- Carries a servo motor, shaft down, on top of a vertical ball-screw axis.
- Datum: the screw's axis, at the top face of the axis's base; y to the back, z up.
- Base: its top face is 138 wide, from y −3 to 27. A groove, 52 wide and open to the front, runs back to y 17. M5 threads at x ±38, y 12.
- Motor: 40 mm square flange, 30 mm pilot, two M4 screws on a 46 mm circle at 45° and 225°. The shaft is 25 long and 8 thick. Mass 0.68 kg, peak torque 0.96 N m.
- Coupling: 20 in diameter, top at z −4; the motor's hub is 13 deep.
- The axis rides sideways at 10 m/s².
- 60 a year.

Shaft length sets the thickness. Of 25 mm, the plate takes its own thickness and the gap to the coupling another 4. At 10 mm thick, 11 mm of shaft remain in the 13 mm hub: a good grip, without touching the screw's end. The same 10 mm gives the M4 threads two and a half diameters.

The plate is 6061, 94 wide, so the M5 heads stand clear of the motor's flange. It reaches from the base's back face to y −22, just past the flange, which overhangs the base in front. The front corners carry nothing and are cut off at a slant.

Loads are small: 0.96 N m over screws 76 apart is 13 N on each. Alignment is what counts, so the 30 mm pilot bore goes right through as a fitted seat. The M5 holes have 0.5 mm of play, and the motor is lined up with the screw before they are tightened. The plate is milled and anodised.

CAD program (CadQuery, mm):

```python
"""Z motor plate."""

import math
import cadquery as cq


def pair(pitch, middle=0):
    return [middle - pitch / 2, middle + pitch / 2]


def polar(radius, angle):
    return radius * math.cos(math.radians(angle)), radius * math.sin(math.radians(angle))


CLEAR = {2: 2.4, 2.5: 2.9, 3: 3.4, 4: 4.5, 5: 5.5, 6: 6.6, 8: 9, 10: 11}  # ISO 273
LEAD_IN = 0.5
MG12 = dict(w=12, h=8, pitch=25, m=3, grip=3.5, block_w=27, block_l=34.7, top=13, along=15, across=20, thread=3.5)
SERVO_40 = dict(side=40, t=5, pilot=30, circle=46, bolts=(45, 225), shaft=8, reach=25)
SLIDE_Y = 80
SLIDE_T = 12
Z_FACE = SLIDE_Y + SLIDE_T + MG12["top"]
Z_BASE_T = 30
Z_BACK = Z_FACE + Z_BASE_T
Z_SCREW_Y = Z_FACE + 3
Z_MOTOR_PLATE_T, Z_MOTOR_PLATE_BOLT_X = 10, pair(76)


def servo_bolts(servo):
    return [polar(servo["circle"] / 2, angle) for angle in servo["bolts"]]


def both_sides(half):
    """The points of an outline's right half, followed by their mirror images."""
    return [*half, *[(-u, v) for u, v in reversed(half)]]


t = Z_MOTOR_PLATE_T
bolt_y = Z_FACE + Z_BASE_T / 2 - Z_SCREW_Y

plate = (
    cq.Workplane("XY")
    .polyline(both_sides([(24, -22), (47, -3), (47, Z_BACK - Z_SCREW_Y)]))
    .close()
    .extrude(t)
)

# An H7 bore with a lead-in.
plate = (
    plate.faces(">Z")
    .workplane(origin=(0, 0, t))
    .hole(SERVO_40["pilot"])
    .faces(">Z")
    .edges("%CIRCLE")
    .chamfer(LEAD_IN)
)

# Threads are plain.
result = (
    plate.faces(">Z")
    .workplane(origin=(0, 0, t))
    .pushPoints(servo_bolts(SERVO_40))
    .hole(4)
    .faces(">Z")
    .workplane(origin=(0, 0, t))
    .pushPoints([(x, bolt_y) for x in Z_MOTOR_PLATE_BOLT_X])
    .hole(CLEAR[5])
)
```
